In a robot's wrist joint the rear bearing fixes the motor shaft along its axis. Its outer ring has to be held down in the end shield. Take the shield's face as z = 0 and the motor leads' exit as 0°.

- The bearing is a 6804: its outer ring is Ø32 and 7 mm wide, less up to 0.12 mm by the normal tolerance. Its seat is 6.97 to 7 mm deep from the face.
- The gear pushes the shaft with about 80 N either way.
- A circlip turns with the shaft just above the bearing: it sweeps Ø27 and is 1.2 mm thick.
- A Ø46 brake sits on top of this part. Its three M2.5 screws pass down into the shield on a 40 mm circle, at 60°, 180° and 300°.
- The leads rise through a 13 mm wide slot that starts 18.5 mm from the axis and runs outward.
- Other screw heads begin at radius 25.7 mm.

A flat plate under the brake is to do this without screws of its own: the brake's three M2.5 screws draw it onto the bearing. It is laser cut from 2.5 mm 5052-H32 sheet, which needs no further shaping.

The Ø29.5 bore overlaps the bearing's outer ring by 1.25 mm all round and clears the turning circlip by the same amount. The thickness leaves 1.3 mm between circlip and brake.

With a seat 6.97 to 7 mm deep, a flat plate does not hold every bearing: the ring may stand 0.03 mm proud of the face, but also up to 0.12 mm below it. The plate then rests on the shield, and the gear can push the shaft to and fro by that much. So the shield's designer is asked to have each bearing measured and its seat bored 0 to 0.03 mm shallower than the ring is wide: 6.85 to 6.88 mm deep for the narrowest ring. Then the plate always bears on the ring, and bends by at most 0.03 mm.

The outside is Ø48. That reaches 1 mm past the brake and stays 1.7 mm inside the neighbouring screw heads. The lead slot is cut to the shield's outline, and 3.7 mm of metal remain between it and the bore.

The model, in OpenSCAD:

```openscad
// Small bearing clamp.

$fn = 96;

CLEARANCE = [[2, 2.4], [2.5, 2.9], [3, 3.4], [4, 4.5], [5, 5.5], [6, 6.6], [8, 9]];

clamp_t = 2.5;
od = 78;
bearing_d = 32;  // bearings 6804
slot_w = 13;
slot_x = 18.5;
brake_d = 46;
brake_pcd = 40;
brake_m = 2.5;

// Places on a bolt circle.
module circle_of(d, n, turn = 0) {
    for (k = [0 : n - 1])
        rotate(turn + 360 * k / n)
            translate([d / 2, 0])
                children();
}

module lead_slot() {
    hull()
        for (x = [slot_x + slot_w / 2, slot_x + od - slot_w / 2])
            translate([x, 0])
                circle(d = slot_w);
}

module brake_places(turn = 60) {
    circle_of(brake_pcd, 3, turn)
        children();
}

linear_extrude(clamp_t)
    difference() {
        circle(brake_d / 2 + 1);
        circle(bearing_d / 2 - 1.25);
        lead_slot();
        brake_places()
            circle(d = lookup(brake_m, CLEARANCE));
    }
```
